Outboard half of a folding joint in a drone's arm. Datum: the arm's axis where the halves' faces meet; x outboard, z up.

- Arm tube, 30 mm outside, 26 inside, starts at x 13. A 2.6 mm hole on top at x 30 takes a locating screw.
- Upright 6 mm pivot at x 5.5, y 33. The fixed half leaves 20.2 mm between washers there. Two friction pads press from inboard at z ±6, 5.3 mm from the pivot's axis.
- The fixed half has a pocket from y -36.5 to -20.5, 29 high, 9.9 deep. An upright 4 mm pin crosses it, on a sprung 7 mm plunger at z 0; locked at x -4.4, y -27, it retracts 4 mm towards +y.
- Two leads, 8 and 2 mm, run inside.

It folds 117 degrees. Lift bends the joint with 39 N m, about 610 N on the pin's lower half. Exposed to spray. 1,200 a year.

Flange, tube socket, knuckle and catches must keep their places to each other, so I mill them from one block of 7075-T6.

Two hooks, each 7 mm high, reach 9.6 mm into the 9.9 mm pocket and catch behind the pin, one above the plunger and one below. The catching face slopes 6 degrees: the spring drives the pin along it and draws the flanges tight, and the slope is shallow enough not to slip back. At 610 N the shank, about 5.3 mm thick, sees roughly 120 MPa from pull and bending together. Its inner corners have 2.1 mm radii, and its back leans so that it clears the pocket on the way in.

The flange is 38 mm high and 11 mm thick. The knuckle is 20 mm high with a 5.3 mm radius, round where the pads run as it folds. The socket holds 45 mm of tube, slit and pinched by two M3 screws. The leads pass a 24 mm bore with a rounded mouth.

The model, in CadQuery:

```python
"""Outer hinge."""

import math
import cadquery as cq

ARM_D = 30
CLEAR = {2.5: 2.9, 3: 3.4, 4: 4.5}
LEAD_IN = 0.4

SLIT = 1.5
TUBE_STOP = 13
CLOCK_D = 2.5
FLANGE_T, FLANGE_HEIGHT, FLANGE_END, FLANGE_CORNER = 11, 38, -39, 3
PIN = (FLANGE_T / 2, 33)
PIN_D = 6
KNUCKLE_HEIGHT = 20
LUG_PLAY = 0.2
KNUCKLE_R = FLANGE_T / 2 - LUG_PLAY
DRAG_PAD_D = 8
SOCKET_D, SOCKET_END, CABLE_BORE, CABLE_MOUTH = 35, 58, 24, 2  # the harness slides over the bore's rounded mouth
EAR_Y, EAR_HALF, PINCH_Y, PINCH_SEAT, PINCH_X = 25.5, 5.5, 21.5, 5, (42, 52)
SLIT_SAW, SLIT_Y, SLIT_RUN = 36, 31, 20
CLOCK_SCREW = 30  # it enters the tube
LATCH_X = -4.4
LATCH_Y = -28
LATCH_HOME = 1
DOWEL_D = 4
LATCH_CORNER = 2.1
HOOK_Z, HOOK_BACK, HOOK_SHANK, HOOK_LENGTH = (6.5, 13.5), (-36, -34.5), -30.2, 9.6  # the back leans, as the hook comes in on an arc
HOOK_BARB, HOOK_SLOPE, HOOK_RAMP = 2.5, 6, 2.7


def cos(degrees):
    return math.cos(math.radians(degrees))


def sin(degrees):
    return math.sin(math.radians(degrees))


def tan(degrees):
    return math.tan(math.radians(degrees))


def hinge_socket():
    socket = (
        cq.Workplane("YZ", origin=(FLANGE_T, 0, 0))
        .circle(SOCKET_D / 2)
        .extrude(SOCKET_END - FLANGE_T)
    )
    ears = (
        cq.Workplane("YZ", origin=(FLANGE_T, 0, 0))
        .center(EAR_Y / 2, 0)
        .rect(EAR_Y, 2 * EAR_HALF)
        .extrude(SOCKET_END - FLANGE_T)
    )
    socket = socket.union(ears)
    socket = socket.edges("|X and (not >Y)").fillet(6.5)
    socket = socket.edges("|X and >Y").fillet(1)

    relief = (
        cq.Workplane("XY")
        .box(25, 20, SOCKET_D)
        .edges("|Z")
        .fillet(4.5)
        .translate((FLANGE_T + 12.5, SOCKET_D / 2 + 10.5, 0))
    )
    # The saw's cut, from the mouth of the socket
    slit = (
        cq.Workplane("XY")
        .center(SOCKET_END, SLIT_Y)
        .slot2D(2 * SLIT_RUN + SLIT_SAW, SLIT_SAW)
        .extrude(SLIT / 2, both=True)
    )
    lead_in = (
        cq.Workplane("XY")
        .polyline([
            (SOCKET_END, 0),
            (SOCKET_END, ARM_D / 2 + LEAD_IN),
            (SOCKET_END - 2 * LEAD_IN, ARM_D / 2 - LEAD_IN),
            (SOCKET_END - 2 * LEAD_IN, 0),
        ])
        .close()
        .revolve(360, (0, 0, 0), (1, 0, 0))
    )
    return socket.cut(relief).cut(slit).cut(lead_in)


FLANGE_POCKET = 7


def hinge_flange(end):
    """The flange with its socket; it runs from FLANGE_END to end."""
    flange = (
        cq.Workplane("YZ")
        .moveTo((FLANGE_END + end) / 2, 0)
        .rect(end - FLANGE_END, FLANGE_HEIGHT)
        .moveTo(0, 0)
        .circle(CABLE_BORE / 2)
        .extrude(FLANGE_T)
    )
    flange = flange.faces("<X").edges("%CIRCLE").fillet(CABLE_MOUTH)
    flange = flange.edges("|X and <Y").fillet(FLANGE_CORNER)
    pocket = (
        cq.Workplane("XY")
        .box(FLANGE_POCKET, 10, 31, centered=(False, True, True))
        .edges("|X")
        .fillet(4.5)
        .translate((0, 19.5, 0))
    )
    return flange.cut(pocket).union(hinge_socket())


def latch_hook():
    tip = LATCH_Y + HOOK_BARB

    def on_slope(y):
        return (LATCH_X - DOWEL_D / 2 / cos(HOOK_SLOPE) - (y - LATCH_Y - LATCH_HOME) * tan(HOOK_SLOPE), y)

    hook = (
        cq.Workplane("XY", origin=(0, 0, HOOK_Z[0]))
        .polyline([
            (1, HOOK_BACK[0]), (1, tip), (0, tip), (0, HOOK_SHANK),
            on_slope(HOOK_SHANK), on_slope(tip), (HOOK_RAMP - HOOK_LENGTH, tip),
            (-HOOK_LENGTH, tip - HOOK_RAMP), (-HOOK_LENGTH, HOOK_BACK[1]), (0, HOOK_BACK[0]),
        ])
        .close()
        .extrude(HOOK_Z[1] - HOOK_Z[0])
    )
    shank_corners = cq.selectors.BoxSelector(
        (-HOOK_LENGTH, HOOK_SHANK - 0.1, 0), (0.5, HOOK_SHANK + 0.1, 20)
    )
    return hook.edges("|Z").edges(shank_corners).fillet(LATCH_CORNER)


def make_outer_hinge():
    shoulder = PIN[1] - FLANGE_T / 2 - LUG_PLAY
    eye_x, eye_y = KNUCKLE_R * cos(2), PIN[1] + KNUCKLE_R * sin(2)
    knuckle = (
        cq.Workplane("XY")
        .moveTo(PIN[0] + eye_x, eye_y)
        .threePointArc((PIN[0], PIN[1] + KNUCKLE_R), (PIN[0] - eye_x, eye_y))
        .lineTo(LUG_PLAY, PIN[1] - DRAG_PAD_D / 2)
        .lineTo(0, shoulder)
        .lineTo(FLANGE_T, shoulder)
        .close()
        .extrude(KNUCKLE_HEIGHT / 2, both=True)
    )
    hook = latch_hook()
    hinge = hinge_flange(shoulder).union(knuckle).union(hook).union(hook.mirror("XY"))

    tube_bore = cq.Workplane("YZ", origin=(TUBE_STOP, 0, 0)).circle(ARM_D / 2).extrude(SOCKET_END - TUBE_STOP)
    cable_bore = cq.Workplane("YZ").circle(CABLE_BORE / 2).extrude(TUBE_STOP + 1)
    hinge = hinge.cut(tube_bore).cut(cable_bore)

    pinch = [(x, PINCH_Y) for x in PINCH_X]
    return (
        hinge
        .copyWorkplane(cq.Workplane("XY", origin=(0, 0, 9)))
        .pushPoints(pinch)
        .cboreHole(CLEAR[3], 6, 9 - PINCH_SEAT, 9)
        .copyWorkplane(cq.Workplane("XY", origin=(0, 0, -SLIT / 2)))
        .pushPoints(pinch)
        .hole(3, EAR_HALF)
        .copyWorkplane(cq.Workplane("XY", origin=(0, 0, SOCKET_D / 2)))
        .pushPoints([(CLOCK_SCREW, 0)])
        .hole(CLOCK_D, 3)
        .copyWorkplane(cq.Workplane("XY", origin=(0, 0, KNUCKLE_HEIGHT / 2)))
        .pushPoints([PIN])
        .hole(PIN_D, KNUCKLE_HEIGHT)
    )


result = make_outer_hinge()
```
